Front half of a tilting camera head on a small drone. Measure from the tilt axis: x left, y back, z up.

- Rear half: meets this one at y −2, on a 22.4 × 14.6 mm outline with 2.6 mm corners. A 1.7 × 5 mm screw comes through it from behind at x 2.2, z 0, its head seated at y 1.2.
- Camera: 8 × 8 × 3.4 mm, with a lens barrel 5 mm across that stands 1.5 mm out of its face. Lens at x −5.2, z 0. It is put in from behind.
- Gear: a plate at x 5.4 to 7.4 whose foot, 11.9 mm tall and centred on z 0, reaches forward to your front wall, and a 1.2 mm thick fork around the screw that has to be located and clamped.

The gear turns the head with up to 25 mN m. Keep the lens safe when the drone noses into something, and stay within 11 mm ahead of the axis. Yearly need: 100,000.

Everything enters from behind, so this is a plain cup: ABS, injection moulded, drawn forward without slides. Walls are 1.2 mm.

The front wall's inner face lies at y −8. The camera's face rests on it inside a square frame with an 8.2 mm opening, 2.4 mm deep, which holds the module while its glue sets. The barrel then ends at y −9.5. A raised ring around it reaches y −9.7, so a flat obstacle touches the ring first.

One boss does three jobs. Its face stops the gear's fork at y −1.2, a 3.2 mm spigot on it centres the fork, and its pilot hole takes the screw that closes the head.

The gear's foot bears on the front wall over its 11.9 mm height, so the driving torque presses one end of it on that wall, with about 4 N (25 mN m / 5.95 mm), and does not twist the thin fork. Two ribs on the wall, with 0.1 mm a side, only keep the foot from moving sideways. The outer face has a chamfered edge and a 0.4 mm recess.

The part in FreeCAD (millimetres):

```python
"""Camera head front."""

import math
import FreeCAD as App
import Part
from FreeCAD import Vector

WALL = 1.2
DRAFT = 1.0
RIB_DRAFT = 0.6
END_PLAY = 0.15
PILOT_D = 1.35
HEAD_W, HEAD_H, HEAD_FACE, HEAD_SPLIT, HEAD_CORNER = 22.4, 14.6, 9.6, 2, 2.6
LENS_X, LENS_RING_D, LENS_D = -5.2, 7.2, 5
CAMERA_W = 8
HEAD_SCREW_X = 2.2
HEAD_BOSS_D = 4.6
SPIGOT_D = 3.2
FORK_T = 1.2
GEAR_X = 5.4
GEAR_W = 2


def tan(angle):
    return math.tan(math.radians(angle))


def rect(x0, x1, z0, z1, r=0):
    return x0, x1, z0, z1, r


def centred(x, z, w, h, r=0):
    return rect(x - w / 2, x + w / 2, z - h / 2, z + h / 2, r)


def outline(shape, depth, inset=0.0):
    """The wire around a rect, drawn in by inset, at y = -depth."""
    x0, x1, z0, z1, r = shape
    x0, x1, z0, z1 = x0 + inset, x1 - inset, z0 + inset, z1 - inset

    def at(x, z):
        return Vector(x, -depth, z)

    if not r:
        return Part.makePolygon([at(x0, z0), at(x1, z0), at(x1, z1), at(x0, z1), at(x0, z0)])
    r -= inset
    m = r * (1 - math.sqrt(0.5))  # from the sharp corner to the middle of the arc, in x and in z
    return Part.Wire([
        Part.LineSegment(at(x0 + r, z0), at(x1 - r, z0)).toShape(),
        Part.Arc(at(x1 - r, z0), at(x1 - m, z0 + m), at(x1, z0 + r)).toShape(),
        Part.LineSegment(at(x1, z0 + r), at(x1, z1 - r)).toShape(),
        Part.Arc(at(x1, z1 - r), at(x1 - m, z1 - m), at(x1 - r, z1)).toShape(),
        Part.LineSegment(at(x1 - r, z1), at(x0 + r, z1)).toShape(),
        Part.Arc(at(x0 + r, z1), at(x0 + m, z1 - m), at(x0, z1 - r)).toShape(),
        Part.LineSegment(at(x0, z1 - r), at(x0, z0 + r)).toShape(),
        Part.Arc(at(x0, z0 + r), at(x0 + m, z0 + m), at(x0 + r, z0)).toShape(),
    ])


def drafted(shape, start, end, draft=DRAFT, inset=0.0):
    """The outline at start, extruded to end; it narrows on the way by draft, or widens if that is negative."""
    narrowed = inset + abs(end - start) * tan(draft)
    return Part.makeLoft([outline(shape, start, inset), outline(shape, end, narrowed)], True, True)


def post(at, d, start, end, draft=RIB_DRAFT):
    """A round boss, or the pin for a hole: d across at start, narrowing toward end."""
    height = abs(end - start)
    foot, way = Vector(at[0], -start, at[1]), Vector(0, -math.copysign(1, end - start), 0)
    if draft:
        return Part.makeCone(d / 2, d / 2 - height * tan(draft), height, foot, way)
    return Part.makeCylinder(d / 2, height, foot, way)


def head_section():
    return centred(0, 0, HEAD_W, HEAD_H, HEAD_CORNER)


inside = HEAD_FACE - 0.4 - WALL
chamfer = 0.9

# the drafted head, with the chamfer around its face
shell = Part.makeLoft([
    outline(head_section(), HEAD_SPLIT),
    outline(head_section(), HEAD_FACE - chamfer, (HEAD_FACE - chamfer - HEAD_SPLIT) * tan(DRAFT)),
    outline(head_section(), HEAD_FACE, (HEAD_FACE - HEAD_SPLIT) * tan(DRAFT) + chamfer),
], True, True)
shell = shell.cut(drafted(head_section(), HEAD_FACE, HEAD_FACE - 0.4, 10, 1.6))
shell = shell.fuse(post((LENS_X, 0), LENS_RING_D, HEAD_FACE - 0.5, HEAD_FACE + 0.1, 25))
shell = shell.cut(drafted(head_section(), HEAD_SPLIT, inside, inset=WALL))
shell = shell.fuse(drafted(rect(-HEAD_W / 2 + 1, LENS_X + CAMERA_W / 2 + 1.3, -CAMERA_W / 2 - 1.3, CAMERA_W / 2 + 1.3), inside, inside - 2.4)).removeSplitter()
shell = shell.cut(drafted(centred(LENS_X, 0, CAMERA_W + 0.2, CAMERA_W + 0.2), inside, inside - 2.6, -DRAFT))
shell = shell.cut(post((LENS_X, 0), LENS_D + 0.2, inside, HEAD_FACE + 1, 0))
shell = shell.multiFuse([
    post((HEAD_SCREW_X, 0), HEAD_BOSS_D, FORK_T, inside, -RIB_DRAFT),
    post((HEAD_SCREW_X, 0), SPIGOT_D, FORK_T, END_PLAY),
]).removeSplitter()
shell = shell.cut(post((HEAD_SCREW_X, 0), PILOT_D, 0, inside - 1))
for x in (GEAR_X - 0.6, GEAR_X + GEAR_W + 0.6):  # the sector's foot stands between two ribs
    shell = shell.fuse(drafted(centred(x, 0, 1, HEAD_H - 2), inside - 2.5, inside, -RIB_DRAFT)).removeSplitter()

result = shell
Part.show(result)
```
